Between the clamp flange and the thin bellows of a vacuum hose sits a rigid tube, which has to be gas-tight at both ends. All positions run from the flange's shoulder, on which the tube butts: the 304 flange has a 108 mm socket 2.5 mm deep there, with R0.4 in its corner and a 100 mm bore. The 304 bellows ends in a cuff of 0.25 mm wall, 100 mm inside, whose edge must lie at 18 mm; it arrives 0.2 mm small in diameter and can be rolled out. Its first convolution begins at 30 mm. Claw clamps fill the space outside 115 mm across, as far as 16.5 mm. The tube carries 0.6 kN of push or pull along its axis, from the bellows' spring force and the pressure on its side walls. It is baked at 200 °C. The yearly need is 2,000.

Strength hardly matters here: 0.6 kN on the section at the cuff's edge, 3.3 mm of wall at about 104 mm mean diameter, is 0.6 MPa. The fits matter, so the piece is turned from thick 304 tube, with outside, bore and cuff seat cut in one chucking and the flange end in a second.

The outside is 107.7 mm, which gives 0.3 mm play in the socket and clears the claws. Chamfers of 0.5 mm clear the socket's corner radius. The length of 27.5 mm stops 2.5 mm short of the first convolution.

The cuff's seat is 100.5 mm across and 9.5 mm deep, so its shoulder lies at 18 mm. It backs the thin wall for a laser weld in the bore. Its last 3 mm widen by 0.3 mm a side, so that the cuff, once rolled out, reaches the shoulder and is locked. The mouth is rounded to R1, which leads the cuff in and keeps any edge off the flexing metal.

The part in CadQuery (millimetres):

```python
"""Neck. Flange end on z = 0."""

import cadquery as cq

LENGTH = 250  # face to face
BORE = 100
CHAMFER = 0.5
FIT = 0.3  # play of the neck in its socket, for turning scatter and weld pull
SHOULDER_AT = 7.5  # the neck butts here
NECK_D = 108
NECK_L = 27.5
MOUTH_R = 1  # leads the cuff in, and keeps any edge off the thin wall
FLARE = 0.3  # the seat is undercut, so that the cuff reaches its shoulder and is locked there
FLARE_L = 3
FLARE_CORNER = 0.2
FOLDS = 20
PITCH = 8.75
PLY = 0.25  # stiff enough not to squirm at 1.5 bar
CUFF_L = 12  # keeps the weld out of the flexing wall
TUBE_D = NECK_D - FIT
CUT_L = (FOLDS + 1) * PITCH  # the bellows as cut, with half a convolution for each cuff
BELLOWS_AT = (LENGTH - CUT_L) / 2
CUFF_END = PITCH / 2 - CUFF_L
SEAM_AT = BELLOWS_AT + CUFF_END
SEAT_D = BORE + 2 * PLY  # centres and backs the cuff
FLARE_D = SEAT_D + 2 * FLARE
SEAT_DEPTH = SHOULDER_AT + NECK_L - SEAM_AT

flare = cq.Solid.makeCone(
    FLARE_D / 2, SEAT_D / 2, FLARE_L, pnt=cq.Vector(0, 0, NECK_L - SEAT_DEPTH)
)

neck = (
    cq.Workplane("XY")
    .circle(TUBE_D / 2)
    .extrude(NECK_L)
    .faces("|Z")
    .edges()
    .chamfer(CHAMFER)
    .faces(">Z")
    .workplane(origin=(0, 0, NECK_L))
    .cboreHole(BORE, SEAT_D, SEAT_DEPTH)
    .cut(flare)
)

# the mouth, then the corner at the foot of the flare
neck = neck.faces(">Z").edges(cq.selectors.RadiusNthSelector(0)).fillet(MOUTH_R)
neck = (
    neck.faces("|Z")
    .faces(">Z[1]")
    .edges(cq.selectors.RadiusNthSelector(-1))
    .fillet(FLARE_CORNER)
)

result = neck
```
